We need one tube for the telescope of a satellite's spectrometer. It holds the front lens at a fixed distance from the main mirror.

Distances are forward from the tube's rear face:
- Rear: a titanium bulkhead, with a 143.04 mm seat 1 mm deep and four M3 screws on a 137 mm circle, which reach 7 mm in.
- Mirror: 125 mm across, on the same bulkhead, from 0 to 20 mm. Its glass grows as titanium does.
- Stray-light cups: four, 130.7 mm across, pushed in from the rear and filling 23 to 223 mm.
- Lens: quartz, 128.7 mm across, 14 mm thick at the rim, rear rim at 285 mm, fitted from the front in 0.4 mm of silicone.
- Outside: a 134.4 mm hole surrounds the tube from 245 to 255 mm.

Lens and fittings weigh 0.5 kg. Launch gives 6 g sideways. The 3.3 litres of air inside must escape on the way up.

The spacing of lens and mirror is the focus, so the tube should grow as the mirror and bulkhead do: titanium grade 2. It is bored from tube at both ends and then turned outside, so all seats share one axis.

It is 313 mm long and 134 mm across, with 0.2 mm clearance in the front hole. The bore steps to suit what enters. From the rear it is 131 mm, up to a shoulder at 223 mm that stops the cups. From the front it is 129.5 mm, up to the lens's shoulder at 285 mm. Between them it is 126 mm.

The long rear wall is only 1.5 mm thick. Sideways launch puts about 20 N m on it: 20,000 / (π x 66.25² x 1.5) = 1 MPa.

Threads need more metal, so the rear swells through a cone to a 143 mm collar. Four 5.5 mm holes through the collar, between the screws, let the air out past the mirror's rim.

The part in FreeCAD (millimetres):

```python
"""Telescope tube. Its front end is at z = 0, and z runs rearward to the rear face at 313."""

import math
import FreeCAD as App
import Part
from FreeCAD import Vector

SOFT_BOND = 0.4  # silicone between quartz and metal, which grow unlike; shims centre the glass while it cures
BENCH_Z0 = 76
BENCH_Z1 = 808
BULKHEAD_T = 10
BULKHEAD_Z = {"Front": BENCH_Z0, "Middle": 330, "Prism": 516, "End": BENCH_Z1 - BULKHEAD_T}
NEST = 1
NOSE_Z = 18
TUBE_BORE_R = 63
TUBE_REAR_R = 65.5
TUBE_NOSE_R = 67
TUBE_COLLAR_R = 71.5
TUBE_FIX_R = 68.5
TUBE_L, MENISCUS_D, LENS_Z, LENS_T = BULKHEAD_Z["Middle"] + NEST - NOSE_Z, 128.7, 14, 14
LENS_R = MENISCUS_D / 2 + SOFT_BOND
TUBE_VENT_D = 5.5
TUBE_VENT_Z = TUBE_L - 9
VANE_Z = 90
Z = Vector(0, 0, 1)
PITCH = {2.5: 0.45, 3: 0.5, 4: 0.7, 5: 0.8, 6: 1, 10: 1}


def circle_of(radius, count, start=0):
    return [(radius * math.cos(a), radius * math.sin(a)) for a in (math.radians(start + 360 * k / count) for k in range(count))]


def level(points, z):
    return [Vector(x, y, z) for x, y in points]


def drilled(points, along, d, depth):
    """Plain holes through a wall of that depth."""
    return [Part.makeCylinder(d / 2, depth, p, along) for p in points]


def tapped(points, along, m, depth, drill):
    """Threads of that depth, blind in a hole that is drilled deeper."""
    return drilled(points, along, m - PITCH[m], drill) + drilled(points, along, m, depth)


def section(points):
    """A closed outline."""
    corners = [Vector(x, 0, z) for x, z in points]
    return Part.Face(Part.makePolygon(corners + corners[:1]))


TUBE_PROFILE = [(LENS_R + 0.5, 0), (TUBE_NOSE_R - 0.5, 0), (TUBE_NOSE_R, 0.5), (TUBE_NOSE_R, TUBE_L - 20), (TUBE_COLLAR_R, TUBE_L - 14), (TUBE_COLLAR_R, TUBE_L),
                (TUBE_REAR_R, TUBE_L), (TUBE_REAR_R, VANE_Z), (TUBE_BORE_R, VANE_Z), (TUBE_BORE_R, LENS_Z + LENS_T), (LENS_R, LENS_Z + LENS_T), (LENS_R, 0.5)]
TUBE_BORES = tapped(level(circle_of(TUBE_FIX_R, 4, 45), TUBE_L), -Z, 3, 8, drill=10)
# The vent tools start 1 mm outside the collar
TUBE_VENTS = [bore for x, y in circle_of(TUBE_COLLAR_R + 1, 4)
              for bore in drilled([Vector(x, y, TUBE_VENT_Z)], Vector(-x, -y, 0), TUBE_VENT_D, TUBE_COLLAR_R + 1 - TUBE_BORE_R)]

piece = section(TUBE_PROFILE).revolve(Vector(0, 0, 0), Z, 360)
for bore in TUBE_BORES + TUBE_VENTS:
    piece = piece.cut(bore)

result = piece
Part.show(result)
```
